Three bent tubes cross the rear of a reclining chair's back frame. Two upright members, of which this is one, tie them together and hold the plastic rear shell.

Heights are measured up the back; depths are measured forward from the same origin.

- Cross tubes: 22 mm diameter, at heights 715, 915 and 1,115 mm, their rearmost line at depth 93 mm. They are straight where this part meets them, 110 mm from the chair's middle.
- Rear shell: its inner face lies at depth 53 mm. It is held at heights 680 and 1,080 mm by 4.2 mm tapping screws from behind.
- At its open front, the shell's inside runs from height 595 to 1,196 mm, and its side edges lie 265 mm from the chair's middle. Its flat inner face, where this part lies, ends at height 1,147 mm.
- Staff may push on the shell with 300 N anywhere.
- Indoor use; 400 pieces a year.

The space between cross tubes and shell is 93 − 53 = 40 mm, so a 20 × 40 × 1.5 mm rectangular tube set on edge fills it and needs no brackets. S235 welds readily to the cross tubes and is powder-coated with the frame.

I saw it 520 mm long, from height 620 to 1,140 mm, so it passes all three cross tubes and stays inside the shell. The worst push is at a lower corner of the shell, 265 mm from the chair's middle and 120 mm below the lowest cross tube. There the shell levers over the nearer upright, which takes 300 N × (265 + 110) / 220 = 511 N: 511 N × 120 mm over 1,658 mm³ gives 37 MPa, against a yield strength of 235 MPa.

Two 3.4 mm pilot holes go through the narrow rear wall only, 200 mm either side of the middle, and the tapping screws cut their own thread there. Because the holes are symmetrical, the piece can't be welded in upside down, and both sides of the chair use it.

The model, in CadQuery:

```python
"""Back brace. x runs up the back from the brace's middle, at height 880 mm; z runs forward from depth 73 mm."""

import cadquery as cq

BRACE = (20, 40, 1.5)
BRACE_U = (620, 1140)
SHELL_SCREW_U = (680, 1080)

PILOT = 3.4  # for a 4.2 tapping screw
long = BRACE_U[1] - BRACE_U[0]
holes = [(u - sum(BRACE_U) / 2, 0) for u in SHELL_SCREW_U]

w, h, wall = BRACE
bore = cq.Workplane("XY").box(long, w - 2 * wall, h - 2 * wall).edges("|X").fillet(1)
tube = cq.Workplane("XY").box(long, w, h).edges("|X").fillet(wall + 1).cut(bore)
drills = (
    cq.Workplane("XY", origin=(0, 0, -h / 2))
    .pushPoints(holes)
    .circle(PILOT / 2)
    .extrude(4)
)

result = tube.cut(drills)
```
